- Function: the stiff body of a scrubbing roller on an underwater robot. A stretched rubber sleeve with fins covers it and must not slip round.
- Datum: the roller's axis, at its inner end.
- Outer end, at 132.4 mm: a gear's hexagonal stem enters 22 mm deep, 11.9 mm across flats at its root. A 3.9 mm screw through it reaches 13 mm further.
- Inner end: a bearing plug with a round spigot 45.5 mm across and 10 mm long.
- The side frame stands at 133.7 mm.
- At 84.7 mm a screwdriver must pass right across the roller to a screw above it.
- Torque: 2 N m at peak, at up to 106 rpm.
- It works flooded: trapped air would upset the robot's trim, and water must run out afterwards.
- Quantity: 60,000 a year.

A tube with one closed end suits this job, injection moulded in ABS. It is 51 mm across at the open inner end and narrows to 48.2 mm, as a core this long needs draft to leave the mould. The wall stays at 2.8 mm.

The closed end holds a hexagonal socket of 12 mm across flats and 22 mm deep, then a pilot hole 14.5 mm deep for the screw. The flats carry the torque and the screw only holds the gear in.

Four keys stand 1 mm proud along 120 mm of the outside. At 2 N m each takes 2 / 0.026 / 4 = 19 N, so the sleeve can't creep round.

Four 7 mm holes in the end wall let water in and air out. A 9 mm hole through both sides of the tube lets the driver pass; each side has its slide in the mould.

The model, in OpenSCAD:

```openscad
// Brush core.

$fn = 96;
eps = 0.01;

WALL = 3;
RIB_DRAFT = 0.6;
PILOT = 3.1;  // cored hole for a 3.9 ISO 7049 thread-forming screw
BRUSH_X = 3.3;
BRUSH_L = 132.4;
CORE_D = 51;
HEX_AF = 12;
HEX_L = 22;
BRUSH_VENTS = 16.5;  // four holes in the end wall, at this radius, flood and drain the roller
BRUSH_VENT_D = 7;
CORE_HOLE_D = 9;
NOSE_POST_X = 88;
KEY_W = 3.2;
KEY_IN = 20;
KEY_OUT = CORE_D / 2 + 1;

function taper(height, draft = RIB_DRAFT) = abs(height) * tan(draft);

// A round boss or core pin, d across at z0, narrowing toward z1; over extends it beyond z0.
module boss(d, z0, z1, draft = RIB_DRAFT, over = 0) {
    translate([0, 0, z0])
        mirror([0, 0, z1 < z0 ? 1 : 0])
            translate([0, 0, -over])
                cylinder(h = abs(z1 - z0) + over,
                         r1 = d / 2 + taper(over, draft),
                         r2 = d / 2 - taper(z1 - z0, draft));
}

module core_keys() {
    length = KEY_OUT - KEY_IN;
    height = BRUSH_L - 12;
    narrowing = 2 * taper(height);
    for (a = [45 : 90 : 315])
        rotate([0, 0, a])
            translate([(KEY_IN + KEY_OUT) / 2, 0, 0])
                linear_extrude(height = height,
                               scale = [1 - narrowing / length, 1 - narrowing / KEY_W])
                    square([length, KEY_W], center = true);
}

module hex_socket() {
    translate([0, 0, BRUSH_L - HEX_L])
        cylinder(h = HEX_L + eps,
                 r1 = (HEX_AF / 2 - taper(HEX_L)) / cos(30),
                 r2 = (HEX_AF / 2 + taper(eps)) / cos(30),
                 $fn = 6);
}

module brush_vents() {
    for (a = [45 : 90 : 315])
        rotate([0, 0, a])
            translate([BRUSH_VENTS, 0, BRUSH_L - WALL - 1])
                cylinder(h = WALL + 1 + eps, d = BRUSH_VENT_D);
}

// Through both sides of the tube, for the screwdriver that reaches the screw above the roller
module driver_holes(d) {
    translate([0, 0, NOSE_POST_X - BRUSH_X])
        rotate([90, 0, 0])
            cylinder(h = CORE_D + 10, d = d, center = true);
}

difference() {
    union() {
        difference() {
            union() {
                boss(CORE_D, 0, BRUSH_L);
                core_keys();
            }
            boss(CORE_D - 5.6, 0, BRUSH_L - WALL, over = eps);
            boss(CORE_D - 4.6, 0, 0.5, 45, over = eps);
        }
        boss(19, BRUSH_L - 1, BRUSH_L - HEX_L - 2.5);
        boss(8.6, BRUSH_L - HEX_L, BRUSH_L - HEX_L - 17);
    }
    hex_socket();
    boss(14.6, BRUSH_L, BRUSH_L - 1, 50, over = eps);
    boss(PILOT, BRUSH_L - HEX_L, BRUSH_L - HEX_L - 14.5, 0, over = eps);
    brush_vents();
    driver_holes(CORE_HOLE_D);
}
```
